Where a soft finger meets its palm, a metal plug with two air elbows would show. A knitted cuff is to hide it. Heights count from the finger's root, upward.

- The plug is 17 mm across up to −2 mm and widens to 19 mm at +1 mm. Above that it has two opposite flats, 17 mm apart.
- An elbow is screwed to each flat at +5 mm. Its hexagon is 8 mm across flats and 3.5 mm thick.
- The palm's underside is at +11 mm.
- The finger's sleeve begins at −2 mm and is stitched to the cuff.
- A separate cover hides each elbow from 3 mm outside the flat.
- The elbows are tightened before any fabric goes on, and the cuff must come off for washing with them in place.

The workshop buys its knit as tube and makes 25 cuffs a year.

The elbows are already tight when the cuff goes on, so closed holes for them won't do. Each side has a short neck that is open at the top, and the cuff slides up round both elbows from the fingertip's end.

A neck is 9.4 mm wide inside, because the elbow's hexagon measures 9.2 mm over its corners. The two necks end 23 mm apart, 3 mm outside the flats, where the elbows' own covers take over.

The body follows the plug: 17 mm inside at the bottom, then a cone to 19 mm. The narrow part grips by its stretch and meets the sleeve for stitching. The top ends at the palm's underside, so the cuff is 13 mm high. It is plain knitted tube, 1 mm thick, set with steam over a last. The program draws the cuff as it lies on the plug. The last is slimmer, 15.5 mm across at the bottom, so that the knit is stretched by 10% there and grips. Steam can't make the necks from a plain tube. A slot is first cut down from the top at each side, and a strip of the same knit, about 28 mm long, is sewn round its edge to stand out as the neck. The cut edges are overcast, or they would run in the wash. It needs no ribs, since nothing bends here.

The part in FreeCAD (millimetres):

```python
"""Root cuff."""

import FreeCAD as App
import Part
from FreeCAD import Vector

PALM_H = 46
KNIT = 1
PORT_AT = 5
ROOT_Z = -34
FINGER_BORE = 17
CUFF_LAP = 2
CUFF_NECK_D = 9.4
CUFF_W = 23
PLUG_D = 19
PLUG_TAPER = 3


def outline(points):
    """Half a section through the z axis, from (radius, z) corners."""
    corners = [Vector(0, r, z) for r, z in points]
    return Part.Face(Part.makePolygon(corners + corners[:1]))


def cuff_form(grow, past=0):
    """The two necks are open at the top, so that the cuff slides up round elbows that are already tight."""
    waist, r, top = FINGER_BORE / 2 + grow, PLUG_D / 2 + grow, -ROOT_Z - PALM_H / 2 + past
    body = outline([(0, -CUFF_LAP - past), (waist, -CUFF_LAP - past), *([(waist, -CUFF_LAP)] if past else []), (r, PLUG_TAPER - CUFF_LAP), (r, top), (0, top)]).revolve(Vector(0, 0, 0), Vector(0, 0, 1), 360)

    neck_r = CUFF_NECK_D / 2 + grow
    x = CUFF_W / 2 + past
    left, right = Vector(-x, -neck_r, PORT_AT), Vector(-x, neck_r, PORT_AT)
    top_left, top_right = Vector(-x, -neck_r, top), Vector(-x, neck_r, top)
    neck = Part.Wire([
        Part.Arc(left, Vector(-x, 0, PORT_AT - neck_r), right).toShape(),
        Part.LineSegment(right, top_right).toShape(),
        Part.LineSegment(top_right, top_left).toShape(),
        Part.LineSegment(top_left, left).toShape(),
    ])
    necks = Part.Face(neck).extrude(Vector(2 * x, 0, 0))
    return body.fuse(necks).removeSplitter()


cuff = cuff_form(KNIT).cut(cuff_form(0, 3)).removeSplitter()

result = cuff
Part.show(result)
```
